Design the last hoop of the cage that gives the crocodile's tail its round form under the foam. One per figure, 20 a year.

The datum is the tail's centre line, where it passes square through the hoop's plane. There the outside of the hide is 172 mm away at the sides, 180 mm above and 184 mm below. The foam needs a wall of at least 25 mm. Eight lengthwise rods, 6 mm thick, lie on the outside of your part, and the foam is glued over them. Two level 6 mm rods, 23 mm above and below the centre line, lie against its front and tie it to the tail's 40 mm square spine.

It carries about 15 N of foam and swings gently from side to side. All joints are welded.

Since the hide is nearly round here, a true circle serves, and it can be rolled from rod in one setting. I use 6 mm S235, the same rod as its neighbours, so that welds join equal thicknesses.

The tightest place is at the sides, 172 mm out. A hoop of 135 mm radius to the rod's centre reaches 138 mm. The lengthwise rods bring the cage to about 144 mm, and the foam beds 1 mm onto them. That leaves about 29 mm of foam, 4 mm more than asked.

Inside, the ring clears the spine all round and needs no notches. The load is only some 15 N, carried by two tie rods that meet the ring at four places. The ring's job is to hold its shape, and strength doesn't decide its thickness.

The model, in OpenSCAD:

```openscad
// Tail hoop C, drawn lying flat about the datum: z runs rearward along the tail's centre line.

$fn = 96;

ROD = 6;
HOOP_R = 135;  // to the middle of the rod

rotate_extrude($fn = 360)
    translate([HOOP_R, 0])
        circle(d = ROD);
```
